- Ties a brake's friction disc to a motor shaft in rotation, and lets the disc slide along it by a few tenths of a millimetre.
- Datum: the hub's rear end, forward positive.
- Shaft: 17.98 mm, with a shoulder at 14 and a retaining ring behind 0. Key 5 mm wide, its top 11 mm from the axis.
- Disc: phenolic, with an internal involute spline of module 1, 30 teeth, 20°, 28.4 mm across its tips and 32.4 mm at its roots, full from 0.4 to about 5.7. It is pushed on from the rear, unseen.
- Torque: 6.5 N m, held at standstill, either way.
- Rotational play at the spline: under 15 angular minutes.
- Dry, near a warm winding; 4,000 a year.

The phenolic disc sets the load: 6.5 N m at 15 mm radius is 433 N, and over 30 teeth, 1.8 mm high and 5.3 mm long, that is 1.5 MPa. The hub itself is hardly stressed, so plain C45 does, turned from bar and blackened.

Its teeth are hobbed across the full 14 mm, which needs no run-out and fills the space between shoulder and retaining ring. They are 0.06 mm thinner than the disc's spaces at the 30 mm pitch circle: free enough to slide, and 0.06/15 rad is 14 minutes of play. The tips are at 32 mm and the roots at 27.5 mm, so only flanks touch.

The bore is 18 mm. The broached keyway reaches 11.3 mm from the axis, 0.3 mm over the key, and leaves 2.2 mm of steel between its corners and the tooth roots. At both ends the bore and the tooth tips have a 0.6 mm chamfer; on the tips it helps the disc find the teeth.

The part in CadQuery (millimetres):

```python
"""Brake hub."""

import math
import cadquery as cq

KEY_W = 5
HUB_SEAT_D = 18
SPLINE_MODULE, SPLINE_TEETH, SPLINE_ANGLE, SPLINE_PLAY = 1, 30, 20, 0.06  # involute spline between hub and disc
SPLINE_D = SPLINE_MODULE * SPLINE_TEETH
HUB_L, HUB_OD, HUB_EDGE, HUB_KEYWAY = 14, SPLINE_D + 2 * SPLINE_MODULE, 0.6, 11.3


def polar(radius, angle):
    return radius * math.cos(math.radians(angle)), radius * math.sin(math.radians(angle))


def bush(outside, bore, length, edge):
    """A ring with all four edges broken."""
    return cq.Workplane("XY").circle(outside / 2).circle(bore / 2).extrude(length).edges("%CIRCLE").chamfer(edge)


def spline(root, tip, play):
    """Involute teeth between two diameters, thinner by play at the pitch circle; one tooth lies on x."""
    base = SPLINE_D * math.cos(math.radians(SPLINE_ANGLE))

    def involute(diameter):
        pressure = math.acos(min(base / diameter, 1))
        return math.tan(pressure) - pressure

    def flank(diameter, angle, side):
        half = (math.pi * SPLINE_MODULE / 2 - play) / SPLINE_D + involute(SPLINE_D) - involute(diameter)
        return polar(diameter / 2, angle + side * math.degrees(half))

    step = 360 / SPLINE_TEETH
    teeth = cq.Workplane("XY").moveTo(*flank(root, 0, -1))
    for k in range(SPLINE_TEETH):
        angle = k * step
        if k > 0:
            teeth = teeth.lineTo(*flank(root, angle, -1))
        teeth = (
            teeth.threePointArc(flank(SPLINE_D, angle, -1), flank(tip, angle, -1))
            .lineTo(*flank(tip, angle, 1))
            .threePointArc(flank(SPLINE_D, angle, 1), flank(root, angle, 1))
        )
    return teeth.close()


teeth = spline(SPLINE_D - 2.5 * SPLINE_MODULE, HUB_OD + 0.2, SPLINE_PLAY).extrude(HUB_L)
keyway = cq.Workplane("XY").box(HUB_KEYWAY, KEY_W, HUB_L, centered=(False, True, False))

result = bush(HUB_OD, HUB_SEAT_D, HUB_L, HUB_EDGE).intersect(teeth).cut(keyway)
```
